- A small scanning lidar must look out through a slit in a cart's skirt. Its scan plane lies 31 mm above its base and has to be 82 mm above the base plate.
- Lidar: 70 mm in diameter, 0.19 kg, M3 threads 6 mm deep on 40 x 30 mm.
- Datum: lidar's centre on the plate's top; x across, y to the rear.
- The plate is 5 mm thick with 4.5 mm holes at x ±55, y −10.
- Tips of 5 mm screws stand 0.5 mm out of the plate at x ±70, y −1.5.
- A fixed deck covers the place from above, so no screwdriver reaches it from there. The plate's underside is open. The lidar leaves by being lifted a little and drawn to the rear.
- Indoors, with light vibration.
- 100 a year.

82 − 31 = 51 mm is the height of the seat. A bridge of 2 mm aluminium sheet, laser-cut and bent, gives it with one flat blank.

Since only the underside can be reached, the threads must be in the bracket. Each foot has a clinched M4 nut in a reamed 5.4 mm hole, and the screws come up through the plate. With two screws out, bracket and lidar leave together, and nobody has to hold a nut.

The top is 84 by 56 mm. It takes the lidar's four M3 x 6 screws from below, which reach 4 mm into its 6 mm threads. The round base overhangs front and back by 7 mm, which does no harm at 0.19 kg. The feet end at x ±64, so they lie flat, 3.5 mm short of the screw tips at ±70. They are bent first, while the brake can still reach them.

CAD program (OpenSCAD, mm):

```openscad
// Lidar bracket. Screwed from under the base plate, so that it comes out to the rear together with the lidar.

$fn = 96;

PLATE_Z = 100;
PLATE_T = 5;
THIN = 2;
LIDAR_Y = -236;
LIDAR_Z = 156;
LIDAR_BRACKET = [84, 56];
LIDAR_HOLES = [40, 30];
LIDAR_SCREWS = [for (x = [-55, 55]) [x, LIDAR_Y - 10]];
CLINCH_HOLE = 5.4;
PLATE_TOP = PLATE_Z + PLATE_T;
eps = 0.01;

// The corners of a hole pattern.
function grid(size, x = 0, y = 0) =
    [for (i = [-1, 1], j = [-1, 1]) [x + i * size[0] / 2, y + j * size[1] / 2]];

// The space under a bridge with two feet, with its bends rounded for a sheet of thickness t.
module underside(inside, height, foot, t) {
    margin = 10 * t;
    half = [[inside / 2, height - t], [inside / 2, 0], [foot + margin, 0], [foot + margin, -margin]];
    offset(r = t) offset(delta = -t)
        offset(r = -2 * t) offset(delta = 2 * t)
            polygon(concat([for (i = [3:-1:0]) [-half[i][0], half[i][1]]], half));
}

// The section of a sheet bent to an inside radius of one thickness.
module hat(inside, height, foot, t) {
    intersection() {
        difference() {
            offset(r = t) underside(inside, height, foot, t);
            underside(inside, height, foot, t);
        }
        translate([-foot, -t]) square([2 * foot, height + 2 * t]);
    }
}

// A hole down through the sheet whose top is at z.
module holes(d, places, z) {
    for (p = places)
        translate([p[0], p[1] - LIDAR_Y, z - THIN - eps])
            cylinder(d = d, h = THIN + 2 * eps);
}

difference() {
    rotate([90, 0, 0])
        linear_extrude(LIDAR_BRACKET[1], center = true)
            hat(LIDAR_BRACKET[0] - 2 * THIN, LIDAR_Z - PLATE_TOP, LIDAR_SCREWS[1][0] + 9, THIN);
    holes(CLINCH_HOLE, LIDAR_SCREWS, THIN);
    holes(3.4, grid(LIDAR_HOLES, 0, LIDAR_Y), LIDAR_Z - PLATE_TOP);
}
```
